The sheet covers on a field robot's legs come off for chain service, and need fixing points on the leg's 8 mm steel plate. Each point takes one M8 screw, whose axis is parallel to the plate and 31 mm from its face. The cover is 2 mm thick, and its inner side runs 2 mm outside the plate's edge, so the fixing point has to reach out to it. Allow for a knock of 300 N on the cover at the screw. Legs are welded and then coated. Four legs use 24 of these, and one more holds a cable clamp on the frame: 750 a year.

A small tab standing on the leg plate is enough, laser-cut from 8 mm S235 with its thread cut straight into it. Eight millimetres is one diameter of thread for M8, so no loose nut is needed behind a cover that has to be closed from outside.

Standing 2 mm proud of the plate's edge to touch the cover, the tab still has 6 mm of its foot on the plate to weld to. It is 30 mm wide. A 300 N knock at 31 mm bends the foot with 9.3 N m, or 52 MPa over those 6 mm.

The hole sits 14 mm below the top edge, and the two free corners are rounded to 8 mm. The tab is symmetrical, so it can be welded on facing either way.

CAD program (CadQuery, mm):

```python
"""Cover lug."""

import cadquery as cq

LUG_W, LUG_H, LUG_T, LUG_HOLE = 30, 45, 8, 31

result = (
    cq.Workplane("XZ")
    .center(0, LUG_H / 2)
    .rect(LUG_W, LUG_H)
    .extrude(LUG_T / 2, both=True)
    .edges("|Y and >Z")
    .fillet(8)
    .cut(
        cq.Workplane("XZ")
        .center(0, LUG_HOLE)
        .circle(8 / 2)
        .extrude(LUG_T, both=True)
    )
)
```
